This rim joins the thin finned wall of a transformer tank to its bolted flange. Plan positions are from the tank's centre.
- The wall is made of flat panels. Front and back are 760 wide, 213 from the centre line. Each quarter then goes on with four panels 40 wide at 15, 26, 37 and 48°, one 80 wide at 63°, and half of an end panel 120 wide
- The panels lap its outside by 8, and should lie within 1 of it for welding
- The flange's underside is 43 above the panels' top edge
- Four lugs under the flange, necks 40 high, each pull 7.2 kN, 82 outside the rim, near mid-panel at 63°. Ties inside the rim take the leverage
- Core and coils pass through with at least 12 to spare: a bar reaches y = 191, and clamp corners lie at (480, 137)
- 600 a year, outdoors

A lug can't hang on the thin wall, so the rim is a band of S355, 6 thick. It is cut as a strip, bent and rolled to the wall's outline, and closed with one butt weld.

Its height follows from its neighbours: 43 up to the flange and 8 of lap make 51. A lug's neck of 40 fits on the free 43.

Bending a sharp corner at every panel would take many strokes. Where the panels turn by 11° at a time, I roll one arc of radius 207.7 instead. It touches each panel in the middle and stands off 207.7 x (1 / cos 5.5° − 1) = 1.0 at the seams, which a weld can bridge. Behind the wider panels at the ends the band is flat, with bends of 12 outside radius between, so lugs and ties meet a flat face.

The mouth is 414 wide inside. That leaves 16 beside the bar and 15 at the clamps' corners.

CAD program (OpenSCAD, mm):

```openscad
// Upper band.

$fn = 360;

SQUEEZED = 0.75; // the cover gasket sits in a gap of this share of its free thickness
BAND_T = 6; // leaves a mouth that the active part passes with 15 a side
FLANGE_T = 8;
GASKET_T = 8;
GASKET_STOP_D = GASKET_T * SQUEEZED;
COVER_Z = 1038;
COVER_T = 6;
UNDER_COVER = COVER_Z - COVER_T;
FLANGE_TOP = UNDER_COVER - GASKET_STOP_D;
FLANGE_Z = FLANGE_TOP - FLANGE_T;
FIN_PITCH = 40;
FIN_H = 715;
FIN_Z = 252;
SIDE_FINS = 19;
FANNED = 3;
FAN_START = 15;
FAN_STEP = 11;
LUG_ANGLE = 63;
FAN_ANGLES = [for (k = [0:FANNED]) FAN_START + k * FAN_STEP];
STUB_FINS = 2;
END_FINS = 3;
CORNER_PANELS = concat([for (angle = FAN_ANGLES) [1, angle]], [[STUB_FINS, LUG_ANGLE]]); // fins, angle
WALL_Y = FIN_PITCH * (END_FINS / 2
    + [for (panel = CORNER_PANELS) panel[0]] * [for (panel = CORNER_PANELS) sin(panel[1])]);

// the bands' outer radii: behind the fan, into it, and beside a lug
FAN_R = FIN_PITCH / 2 / tan(FAN_STEP / 2);
BAND_EASE = 100;
BAND_KNEE = 2 * BAND_T;

height = FLANGE_Z - FIN_Z - FIN_H;

function polar(r, angle) = r * [cos(angle), sin(angle)];

// A band's outside from the middle of the front: each straight with the angle and radius of the bend after it
function band_quarter() =
    let (
        knee = LUG_ANGLE - FAN_ANGLES[FANNED],
        ease = BAND_EASE * tan(FAN_START / 2),
        first = BAND_KNEE * tan(knee / 2),
        second = BAND_KNEE * tan((90 - LUG_ANGLE) / 2)
    )
    [
        [SIDE_FINS * FIN_PITCH / 2 - ease, FAN_START, BAND_EASE],
        [FIN_PITCH / 2 - ease, FANNED * FAN_STEP, FAN_R],
        [FIN_PITCH / 2 - first, knee, BAND_KNEE],
        [STUB_FINS * FIN_PITCH - first - second, 90 - LUG_ANGLE, BAND_KNEE]
    ];

// The points of the bends from the k-th on
function bend_points(bends, inset, point, heading = 0, k = 0) =
    k == len(bends) ? [] :
    let (
        angle = bends[k][1],
        r = bends[k][2] - inset,
        centre = point + polar(bends[k][0], heading) + polar(r, heading + 90),
        steps = ceil($fn * angle / 360),
        arc = [for (i = [0:steps]) centre + polar(r, heading - 90 + angle * i / steps)]
    )
    concat(arc, bend_points(bends, inset, arc[steps], heading + angle, k + 1));

// The bands' outside, or so much within it
module wall_plan(inset = 0) {
    quarter = bend_points(band_quarter(), inset, [0, inset - WALL_Y]);
    right = concat(quarter, [for (i = [len(quarter) - 1:-1:0]) [quarter[i][0], -quarter[i][1]]]);
    polygon(concat(right, [for (p = right) -p]));
}

// Bent and rolled from a strip; the butt weld that closes it isn't drawn
linear_extrude(height = height)
    difference() {
        wall_plan();
        wall_plan(BAND_T);
    }
```
